This is the visible skin of a prosthetic finger's first segment. It goes over a metal drive housing and also has to guide the motor's cable.

Origin on the knuckle's axis, X along the finger, Z to its back. The housing is 12 mm wide, its top is at z = 17, and both top edges have 3.3 mm chamfers, along which the leads run. A sleeved lead, 1.9 mm across, must be gripped at x = 17.5, y = 7.2, z = 11.8, heading down and back. On some fingers it is on the other side.

Two neighbours lie 7.3 to 8.8 mm off the centreline. The knuckle's cheeks sweep up to z = 9.7 as the finger bends 90°. The next segment's ears turn about x = 44, z = 10, and reach z = 13.6. Ahead of them, from x = 48.9, that segment rises to z = 18; bent 90°, its underside comes back to x = 36.5, up to z = 7. A coupling rod runs along each flank of the housing, 6.2 to 7.2 mm off the centreline, and stays below z = 8.6 as the finger bends. A rounded cap in front of the housing rises to z = 15.1. Stay within 9.5 mm of the centreline. Only knocks load it. Colour is painted on; 500 a year.

The cover is a thin faceted hood with cable grips inside. Resin printing gives crisp facets, a 0.9 mm wall and the grips in one piece, and the surface takes paint.

- It runs from x = −5 to 48.5. The top is at z = 18, so its inside clears the housing by 0.1 mm.
- Its sides are 8.5 mm from the centreline over most of the length and narrow to 7.1 mm at the knuckle.
- At the rear the sides stop at z = 13.5, well above the cheeks' sweep, which ends at 9.7. At the front they stop at 14.3, above the ears. Between these they reach down to z = 3 and hide the housing's flanks. There they pass the rods with 0.4 mm to spare, and their slanted front edge clears the bent segment by 0.8 mm.
- Two inner pads at x = 32 to 36 stand 0.1 mm off the housing and centre the cover for bonding.
- Each side has a slit saddle for the lead, so one cover serves every finger. The saddles reach 8.8 mm from the centreline. As drawn, the lead does not fit them: its bore should reach 8.15 mm from the centreline, but the cover's wall fills it from 7.6 mm outward, and only 1.6 mm is left between wall and housing for a 1.9 mm lead. The bore must be cut into the wall too, from the saddle's upper end down to the side's lower edge; 0.65 mm of resin then stays behind the lead in the saddle.
- A front lip comes down to z = 15.5, just over the rounded cap.

CAD program (CadQuery, mm):

```python
"""Finger cover."""

import cadquery as cq

SIDES = (1, -1)
FAR = 200  # a cut that goes right through
DIGIT_HALF = 8.8
HOUSING_HALF = 6
BELLY = 3
LEAD_D = 1.9
SADDLE, SADDLE_RISE = (2.7, 4.4, 2.4), 1.1  # high, wide, long; the lead's height over the slit face
COVER_WALL, COVER_TOP, COVER_FRONT, COVER_CREASE, COVER_CORNER = 0.9, 18, 48.5, 1.4, 3
COVER = [(-5, 7.1, 14, 3.1), (16, 8.5, 14.9, 4.2), (COVER_FRONT, 8.5, 15.2, 5)]  # x, half width, shoulder, half flat
COVER_SADDLES = {s: cq.Plane((17.5, s * (HOUSING_HALF + 0.1 + SADDLE_RISE), 11.8), (0, s, 0), (-1, 0, -1)).location
                 for s in SIDES}


def outline(corners):
    """A polygon; a third number at a corner is its radius."""
    face = cq.Face.makeFromWires(cq.Wire.makePolygon([cq.Vector(c[0], c[1], 0) for c in corners], close=True))
    for corner in corners:
        if len(corner) > 2 and corner[2]:
            nearest = cq.selectors.NearestToPointSelector((corner[0], corner[1], 0))
            face = face.fillet2D(corner[2], cq.Workplane(obj=face).vertices(nearest).vals())
    return face


def across(profile, half=FAR):
    """A side profile, drawn in X and Z, as a solid that reaches half to each side."""
    side = profile.moved(cq.Plane.named("XZ", (0, -half, 0)).location)
    return cq.Workplane(obj=cq.Solid.extrudeLinear(side, cq.Vector(0, 2 * half, 0)))


def block(x0, x1, half, z0, z1):
    return cq.Workplane().box(x1 - x0, 2 * half, z1 - z0, centered=(False, True, False)).translate((x0, 0, z0))


def make_lead_saddle():
    """Grips a motor's sleeved lead, which runs along Z; its slit is toward -X, where the housing lies, and the cover's wall toward +X."""
    height, width, length = SADDLE
    lead = cq.Workplane().circle(LEAD_D / 2).extrude(length / 2, both=True)
    slit = cq.Workplane().moveTo(-height / 2, 0).rect(height, 0.6 * LEAD_D).extrude(length / 2, both=True)
    return (
        cq.Workplane()
        .moveTo(height / 2 - SADDLE_RISE, 0)
        .rect(height, width)
        .extrude(length / 2, both=True)
        .cut(lead)
        .cut(slit)
    )


def cover_skin(inset):
    wires = []
    for x, half, shoulder, flat in COVER:
        right = [(half - inset, -inset, 0), (half - inset, shoulder - 0.4 * inset, COVER_CREASE - inset),
                 (flat - 0.4 * inset, COVER_TOP - inset, COVER_CREASE - inset)]
        face = outline(right + [(-y, z, r) for y, z, r in right[::-1]])
        wires.append(face.moved(cq.Plane.named("YZ", (x, 0, 0)).location).outerWire())
    return cq.Workplane(obj=cq.Solid.makeLoft(wires, True))


side_view = [(COVER[0][0], 13.5), (14, 13.5, 4), (23, BELLY, 3), (33.5, BELLY, 1), (39.5, 14.3, 3.5), (COVER_FRONT, 14.3),
             (COVER_FRONT, COVER_TOP - 0.6), (COVER_FRONT - 2, COVER_TOP + 0.6), (COVER[0][0], COVER_TOP + 0.6)]

room = cover_skin(COVER_WALL).cut(block(COVER_FRONT - COVER_WALL, FAR, FAR, 15.5, FAR))  # lip over the end cap
for s in SIDES:  # pads that centre the cover on the housing
    room = room.cut(block(32, 36, 2, 9, 13).translate((0, s * (HOUSING_HALF + 2.1), 0)))

cover = cover_skin(0).cut(room)
for place in COVER_SADDLES.values():
    cover = cover.union(cq.Workplane(obj=make_lead_saddle().val().moved(place)))
cover = cover.intersect(across(outline(side_view)))
cover = cover.intersect(block(COVER_FRONT - FAR, COVER_FRONT, DIGIT_HALF, 0, FAR).edges("|Z").fillet(COVER_CORNER))

result = cover
```
